When our linear module's carriage is out of its base, nothing stops a row of 4 mm guide balls from falling out of the slider's side. This part must hold them in, yet let each ball be pushed in past it at the middle of the row.

Datums: the slider's middle, and the row's centreline. The slider is 110 mm long, with a 10.5 mm plastic cap on each end. In use, the only free space in front of the balls is a slot in the base, 1.5 mm high, from 0.5 to 3.9 mm outward of the row.

Each cap has a groove across its outer face, 1.3 mm wide and 1.2 mm deep, from the slot to 8.5 mm inward of the row. A 1.5 mm rubber seal, squeezed to 1.3 mm, and a 1 mm steel plate then cover it; both have a hole 7.5 mm inward, 3.2 mm in the seal and 1.8 mm in the plate.

Greased. 2,000 a year.

Only something thin fits in a 1.5 mm slot, so the retainer is a single 1 mm wire. It runs 3.1 mm outward of the row, which leaves 0.6 mm to the balls, 0.3 mm to the slot's bottom and 0.25 mm above and below. The balls never rub on it in use.

At each cap it turns inward, 64.9 mm from the middle, and lies in the groove. It then turns outward through the holes in seal and plate. The cover traps the legs, so there is no fastener.

To let a ball by, the wire must move aside by at most 2 + 0.5 = 2.5 mm. Over its 130 mm span with fixed ends, the stress is 12·E·d·δ/L² = 12 × 193,000 × 1 × 2.5 / 130² ≈ 340 MPa. Hard-drawn stainless 304 springs back from that.

All bends have a 2 mm radius and lie in one plane, so a simple wire bender makes it.

The model, in CadQuery:

```python
"""Ball retainer. x runs along the slider from its middle, y outward from the slider's centreline: the row of balls lies at y = 41.5, z = 0."""

import cadquery as cq

CAP_T = 10.5
WIRE_D, WIRE_BEND_R, WIRE_Y, HOOK_Y, HOOK_L = 1, 2, 44.6, 34, 2
SLIDER_L = 110
WIRE_LEG_X = SLIDER_L / 2 + CAP_T - WIRE_D / 2 - 0.1
WIRE_END_X = WIRE_LEG_X + WIRE_BEND_R + HOOK_L

path = (
    cq.Workplane("XY")
    .moveTo(-WIRE_END_X, HOOK_Y)
    .lineTo(-WIRE_LEG_X - WIRE_BEND_R, HOOK_Y)
    .tangentArcPoint((-WIRE_LEG_X, HOOK_Y + WIRE_BEND_R), relative=False)
    .lineTo(-WIRE_LEG_X, WIRE_Y - WIRE_BEND_R)
    .tangentArcPoint((-WIRE_LEG_X + WIRE_BEND_R, WIRE_Y), relative=False)
    .lineTo(WIRE_LEG_X - WIRE_BEND_R, WIRE_Y)
    .tangentArcPoint((WIRE_LEG_X, WIRE_Y - WIRE_BEND_R), relative=False)
    .lineTo(WIRE_LEG_X, HOOK_Y + WIRE_BEND_R)
    .tangentArcPoint((WIRE_LEG_X + WIRE_BEND_R, HOOK_Y), relative=False)
    .lineTo(WIRE_END_X, HOOK_Y)
    .wire()
)

retainer = (
    cq.Workplane("YZ", origin=(-WIRE_END_X, HOOK_Y, 0))
    .circle(WIRE_D / 2)
    .sweep(path)
)

result = retainer
```
